Design the lower rear edge of a reception robot, which also holds its rear sensors. Datum: the robot's centre at floor level, x to the rear, in mm.

- Chassis plate: 55 to 58 up, rear edge at x 200.
- Two castors with wheels 40 high swivel under it about x 154, y ±148, and sweep a radius of 60.
- Two posts offer flat faces at x 147.5, y ±112, with M5 threads 85 up.
- The base shell ends 102 up, with its outer face near x 223. Wheel covers end at x 152 below that height and reach y ±243. Above it they run on to x 204, with an edge rounded 30. The part must come off rearward past both.
- Two floor sensors, 26 × 16 × 11, ears 34 apart, at x 146, y ±150, 91 up, looking 11 degrees down.
- A sonar, 22 × 20 × 8, snout 16 across, ears 30 apart, at x 146, y 0, 85 up, looking level.
- Both kinds take 2.9 tapping screws.

The lower edge stays 34 above the floor. A foot may rest on it with 200 N. We make 20 robots a year.

Skin, sensor brackets and a load path in one piece, 20 times a year: I print it in PA12. At 486 mm it is long, so it lies at 45 degrees, corner to corner in the printer.

The lip rises from 34 to 70 mm, with 2.5 mm walls. Above it an open slot lets the sensors look out through a back wall, and a ceiling at 101 mm closes the base. That is 1 mm under the shell's edge, so the part slides out. Pads behind the wall are cut to each sensor's angle, with pilot holes for its screws.

Two M5 screws in the slot hold it to the posts, but a foot presses 20 mm outside the chassis. Four ribs, each 10 mm thick, therefore fork the plate's edge. One rib alone would see 200 N × 20 mm = 4 N m, about 4.5 MPa on its 23 mm depth beside the edge. The notch for the plate is the weak spot, though. Above the plate 12 mm of rib are left, and 4 N m there makes 17 MPa. If the jaw below had to hold alone, it would take 4 N m / 4.5 mm = 890 N, 5 mm from a root 8.5 mm deep: about 37 MPa. PA12 breaks near 48 MPa. Ribs 3 mm thick would be too thin: these two would see 56 and 120 MPa. The short jaw under the plate is the part I would load-test.

The model, in FreeCAD:

```python
"""Rear lip, with the floor at z = 0. It is drawn toward -x, like the front lip, which also holds a scanner, and then turned 45 degrees for the printer. A turn of 135 degrees about z brings it to its place at the rear."""

import math
import FreeCAD as App
import Part
from FreeCAD import Vector

WALL = 3  # all shells
SKIRT_Z, SLOT_Z0, SLOT_Z1, SLOT_X = 34, 70, 102, 152  # lower edge of the skin; floor of the sensors' slot, edge of the base shell above it, and end of the wheel covers
SEAM_GAP = 0.4
COVER_R = 204
COVER_EDGE = 30
COVER_Y1 = 243
PLATE = 3.04
CASTOR_H = 55
CHASSIS_L = 400
POST = 19.05
POST_Y = 112
LOW_POST_X = 138
CHASSIS_Z = CASTOR_H + PLATE  # top faces
LIP_X, LIP_Y, LIP_RIB_YS, LIP_WALL, LIP_CORNER, LIP_SCREW_Z = 222, 202, (-140, -60, 60, 140), 2.5, 8, 85
LIP_RIB_T = 10  # thick, because the notch for the chassis takes much of a rib's depth
LIP_ROOF_Z = SLOT_Z1 - 1  # under the skin's edge, so that a lip slides out with the wheel covers on
EYE, EYE_HOLES, EYE_AT, EYE_Y, EYE_DOWN = (26, 16, 11), 34, (-146, 91), 150, 11  # the floor sensors: their spots lie 480 ahead of the castors
SONAR, SONAR_HOLES, SONAR_D, SONAR_AT = (22, 20, 8), 30, 16, (-146, 85)
CLEAR = {3: 3.4, 4: 4.5, 5: 5.5}
PILOT = 2.3  # for 2.9 screws in nylon
SEAT_DEPTH = 12


def leaning(origin, angle):
    """A placement whose -x side faces forward and leans back by the angle."""
    return App.Placement(Vector(*origin), App.Rotation(Vector(0, 1, 0), angle))


AHEAD = Vector(-1, 0, 0)
EYES = [leaning((EYE_AT[0], y, EYE_AT[1]), -EYE_DOWN) for y in (-EYE_Y, EYE_Y)]  # these and the sonar on a lip that faces forward
SONAR_SEAT = leaning((SONAR_AT[0], 0, SONAR_AT[1]), 0)
LIP_LIES = 45  # a lip lies corner to corner in the printer


def rounded_face(corners, z):
    """A flat face at height z, from corners given as (x, y, radius)."""
    points = [Vector(x, y, z) for x, y, r in corners]
    arcs = []
    for i, (x, y, r) in enumerate(corners):
        p = points[i]
        if r == 0:
            arcs.append((p, None, p))
            continue
        a = (points[i - 1] - p).normalize()
        b = (points[(i + 1) % len(points)] - p).normalize()
        half = a.getAngle(b) / 2
        reach = r / math.tan(half)
        middle = p + (a + b).normalize() * (r / math.sin(half) - r)
        arcs.append((p + a * reach, middle, p + b * reach))
    edges = []
    for i, (start, middle, end) in enumerate(arcs):
        edges.append(Part.LineSegment(arcs[i - 1][2], start).toShape())
        if middle is not None:
            edges.append(Part.Arc(start, middle, end).toShape())
    return Part.Face(Part.Wire(edges))


def lip_plan(inset):
    """Outline of the lip: it carries on the base's rim, and its corners run at 45 degrees out to the wheel covers."""
    back, x, side = -SLOT_X - SEAM_GAP - inset, inset - LIP_X, COVER_Y1 - inset
    y = LIP_Y - inset * math.tan(math.radians(22.5))
    r = LIP_CORNER - inset
    return rounded_face([(back, -side, 0), (back, side, 0), (x + side - y, side, r), (x, y, r), (x, -y, r), (x + side - y, -side, r)], SKIRT_Z)


def ceiling_plan(z):
    """The slot's ceiling lies inside the base's rim and the wheel covers' rounded edge."""
    inset = WALL + 1
    back, x, y, cover, side = LIP_WALL - SLOT_X, inset - LIP_X, LIP_Y - inset, inset - COVER_R + 2, COVER_Y1 - inset
    half = [(back, side, 0), (cover, side, COVER_EDGE - inset), (cover, y, 0), (x, y, 9 - inset)]
    return rounded_face(half + [(px, -py, r) for px, py, r in reversed(half)], z)


def sensor_seat(plane, size, pitch):
    """A pad behind a slot's back wall, as long as the sensor's ears."""
    length = pitch + 7
    pad = Part.makeBox(SEAT_DEPTH, length, size[1], Vector(-SEAT_DEPTH, -length / 2, -size[1] / 2))
    behind = Part.makeBox(50, 2 * COVER_Y1, 200, Vector(-SLOT_X, -COVER_Y1, 0))
    return pad.transformed(plane.toMatrix()).common(behind)


def slot(width, height):
    """A window with round ends, cut toward -x."""
    r = height / 2
    s = width / 2 - r
    outline = Part.Wire([
        Part.LineSegment(Vector(0, -s, r), Vector(0, s, r)).toShape(),
        Part.Arc(Vector(0, s, r), Vector(0, s + r, 0), Vector(0, s, -r)).toShape(),
        Part.LineSegment(Vector(0, s, -r), Vector(0, -s, -r)).toShape(),
        Part.Arc(Vector(0, -s, -r), Vector(0, -s - r, 0), Vector(0, -s, r)).toShape(),
    ])
    return Part.Face(outline).extrude(AHEAD * SEAT_DEPTH)


wall_x, roof_z, post_x = LIP_WALL - SLOT_X, LIP_ROOF_Z, -LOW_POST_X - POST / 2
seats = [(plane, EYE, EYE_HOLES, (EYE[0] - 3, EYE[1] - 5)) for plane in EYES] + [(SONAR_SEAT, SONAR, SONAR_HOLES, (SONAR_D + 1, SONAR_D + 0.6))]

body = lip_plan(0).extrude(Vector(0, 0, SLOT_Z0 - SKIRT_Z))
body = body.makeFillet(2, [e for e in body.Edges if e.CenterOfMass.z > SLOT_Z0 - 0.01 and e.CenterOfMass.x < -SLOT_X - 1])

hollow_h = SLOT_Z0 - SKIRT_Z - LIP_WALL
hollow_y = COVER_Y1 - LIP_WALL
body = body.cut(lip_plan(LIP_WALL).extrude(Vector(0, 0, hollow_h)))
body = body.cut(Part.makeBox(20, 2 * hollow_y, hollow_h, Vector(-SLOT_X - 10, -hollow_y, SKIRT_Z)))

wall_y = COVER_Y1 - WALL - 1
back_wall = Part.makeBox(LIP_WALL + 1, 2 * wall_y, roof_z - SLOT_Z0 + LIP_WALL, Vector(wall_x - LIP_WALL - 1, -wall_y, SLOT_Z0 - LIP_WALL))
ceiling = ceiling_plan(roof_z - LIP_WALL).extrude(Vector(0, 0, LIP_WALL))
body = body.fuse(back_wall).fuse(ceiling).removeSplitter()

# ribs that fork the chassis's edge and pass a knock or a foot's weight on to it
nose, edge, jaw = 1 - LIP_X, -CHASSIS_L / 2 - 0.5, CASTOR_H - 0.4
rib = [(nose, SKIRT_Z + 2), (edge + 7, jaw - 5), (edge + 7, jaw - 1), (edge + 5, jaw), (edge, jaw), (edge, CHASSIS_Z), (edge + 14, CHASSIS_Z), (edge + 30, SLOT_Z0 - 1), (nose, SLOT_Z0 - 1)]
for y in LIP_RIB_YS:
    profile = Part.makePolygon([Vector(px, y - LIP_RIB_T / 2, pz) for px, pz in rib + rib[:1]])
    body = body.fuse(Part.Face(profile).extrude(Vector(0, LIP_RIB_T, 0)))

for y in (-POST_Y, POST_Y):
    point = Vector(post_x, y, LIP_SCREW_Z)
    body = body.fuse(Part.makeCylinder(9, post_x + SLOT_X, point, AHEAD))
    body = body.cut(Part.makeCylinder(CLEAR[5] / 2 + 0.25, 10, point, AHEAD))

for plane, size, pitch, window in seats:
    body = body.fuse(sensor_seat(plane, size, pitch))
    openings = [slot(*window)] + [Part.makeCylinder(PILOT / 2, SEAT_DEPTH, Vector(0, y, 0), AHEAD) for y in (-pitch / 2, pitch / 2)]
    for opening in openings:
        body = body.cut(opening.transformed(plane.toMatrix()))

result = body.removeSplitter().rotated(Vector(0, 0, 0), Vector(0, 0, 1), LIP_LIES)
Part.show(result)
```
